- Job: keep the case of a shaft-mounted encoder from turning, without forcing its small bearings when the motor's shaft runs out or grows.
- Fixed side: two M3 threads in bosses of the motor's end shield, at (±41, 0) mm from the axis. Their tops are the datum plane.
- Moving side: the encoder's flat face, 36.5 mm across, with M3 threads at (0, ±14) mm. A 12 mm shaft turns in its middle. The screw heads have 6 mm of room towards the shield.
- Around it: a cover with a bore of about 102 mm.
- Movement: 0.1 mm in any direction, against no more than 5 N.
- Stiff about the axis, as any twist is a position error.
- The encoder weighs 75 g. Clean, closed space.
- 3,000 a year.

A single bracket would be stiff across the shaft, and rubber would let the case twist. A flat spring with two pairs of beams at right angles gives way in both directions across the shaft and stays stiff about it.

The two fixing ears join the middles of beams about 49 mm long. These carry a 77 x 62 mm frame, and beams 60 mm long carry the hub inside it. All beams are 1 mm wide in 0.3 mm sheet. Treated as eight guided half-beams, they give about 26 N/mm one way and 13 N/mm the other, so 0.1 mm costs under 3 N. Along the shaft the sheet bends flat and is much softer.

Hard 301 stainless strip is springy as bought. Laser cutting makes the 2.5 mm slots without a die and needs no bends. The 16 mm bore clears the encoder's shaft.

The model, in CadQuery:

```python
"""Torque arm. A flat spring: two thin beams carry the hub in a frame, and two more, square to them, carry the frame.
It is stiff about the shaft, and lets the encoder follow the shaft along it and across it."""

import cadquery as cq

CLEARANCE = {2.5: 2.9, 3: 3.4, 4: 4.5, 5: 5.5, 8: 9}
ARM_T = 0.3
ARM_HUB_D = 37
ARM_BORE = 16
ARM_W = 8
ARM_BOSS_D = 7
ARM_FRAME, ARM_WINDOW, ARM_BEAM, ARM_SLOT = (77, 62), (60, 49), 1, 2.5
ARM_SCREW_R = 41
ARM_INNER_R = 14
ARM_M = 3
ARM_SCREWS = [(-ARM_SCREW_R, 0), (ARM_SCREW_R, 0)]
ENCODER_SCREWS = [(0, -ARM_INNER_R), (0, ARM_INNER_R)]

(wide, high), (window_w, window_h) = ARM_FRAME, ARM_WINDOW
beam_y, slot_x = window_h / 2 - ARM_SLOT - ARM_BEAM / 2, wide / 2 - ARM_BEAM - ARM_SLOT / 2


def plate(length, width, radius):
    return cq.Workplane("XY").rect(length, width).extrude(ARM_T).edges("|Z").fillet(radius)


# frame, with a screw boss at each end
arm = plate(wide, high, 6).union(plate(2 * ARM_SCREW_R + ARM_BOSS_D, ARM_W, 1))

# window and slots, which leave the beams
arm = (
    arm.cut(plate(window_w, 2 * beam_y - ARM_BEAM, 2))
    .rarray(1, window_h - ARM_SLOT, 1, 2)
    .slot2D(window_w, ARM_SLOT)
    .cutBlind(ARM_T)
    .rarray(2 * slot_x, 1, 2, 1)
    .slot2D(window_h, ARM_SLOT, 90)
    .cutBlind(ARM_T)
)

# hub, tied to the inner beams
hub = (
    cq.Workplane("XY")
    .circle(ARM_HUB_D / 2)
    .extrude(ARM_T)
    .union(cq.Workplane("XY").rect(ARM_W, 2 * beam_y).extrude(ARM_T))
)

# bore and screw holes
result = (
    arm.union(hub)
    .pushPoints([(0, 0)])
    .circle(ARM_BORE / 2)
    .cutBlind(ARM_T)
    .pushPoints(ARM_SCREWS + ENCODER_SCREWS)
    .circle(CLEARANCE[ARM_M] / 2)
    .cutBlind(ARM_T)
)
```
